In a vacuum gate valve, two 270 mm discs travel down together, must halt in line with the bore, and are then spread apart by a carrier that keeps moving. This part carries the discs and halts them. Heights are from the discs' centre.

- The stop is a flat stainless surface 136 mm below centre. It takes up to 1.1 kN.
- The carrier is 10 mm thick. Its slot is 40.6 mm wide, open below, and ends 72 mm above centre in a window 66 mm wide that reaches to 99 mm.
- The carrier lifts this part, with about 100 N of discs, and moves 10 mm further down once it has stopped.
- The discs' inner faces lie 5.2 mm each side of the middle plane.
- Two 8 mm dowels, 60 mm above and below centre, hold the discs in line.
- Spring cups of 21.8 mm pass through, 25 mm above and below centre.
- Ultra-high vacuum, no lubricant. 300 a year.

The slot and window suggest a T. A 40 mm wide spine slides in the slot with 0.3 mm each side, and a 60 mm head, 15 mm high, hangs on the window's shoulders at 72 mm. The head's top is at 87 mm, so the carrier can go down 12 mm before it touches; it needs 10.

The foot is an arc of 136 mm radius about the discs' centre, so it meets the flat stop at its middle. The narrowest section is beside the 24 mm spring holes: 16 × 10 mm, at 7 MPa under 1.1 kN.

Everything lies in one plane, so the part is laser cut from 10 mm 304 plate, which leaves 0.2 mm to each disc. The plate must measure less than 10.4 mm, and the two dowel holes need accuracy. They are reamed in a jig to 7.98 mm, for a press fit.

The part in FreeCAD (millimetres):

```python
"""Positioning plate. Carries both discs; its foot lands on the flat stop and halts them in line with the bore."""

import FreeCAD as App
import Part
from FreeCAD import Vector

DOWEL_PRESS = 0.02
BODY_BELOW = 146
BOTTOM_T = 10
GATE_D = 270
DRIVER_T = 10
SPINE_W = 40
SPINE_HEAD_W = 60
SPINE_NECK = 72
SPINE_TOP = 87
SPINE_HOLE = 24
SPINE_FOOT = BODY_BELOW - BOTTOM_T
GATE_PINS = [(0, -60), (0, 60)]
GATE_PIN_D = 8
GATE_SPRINGS = [(0, -25), (0, 25)]


def cylinder(x, y, radius):
    return Part.makeCylinder(radius, DRIVER_T, Vector(x, y, -DRIVER_T / 2))


spine = Part.makeBox(SPINE_W, GATE_D, DRIVER_T, Vector(-SPINE_W / 2, SPINE_TOP - GATE_D, -DRIVER_T / 2))
head = Part.makeBox(
    SPINE_HEAD_W, SPINE_TOP - SPINE_NECK, DRIVER_T, Vector(-SPINE_HEAD_W / 2, SPINE_NECK, -DRIVER_T / 2)
)
head = head.makeFillet(2, [e for e in head.Edges if e.BoundBox.ZLength > DRIVER_T / 2])

plate = spine.fuse(head).removeSplitter()
plate = plate.common(cylinder(0, 0, SPINE_FOOT))

holes = [cylinder(x, y, (GATE_PIN_D - DOWEL_PRESS) / 2) for x, y in GATE_PINS]
holes += [cylinder(x, y, SPINE_HOLE / 2) for x, y in GATE_SPRINGS]

result = plate.cut(holes).removeSplitter()
Part.show(result)
```
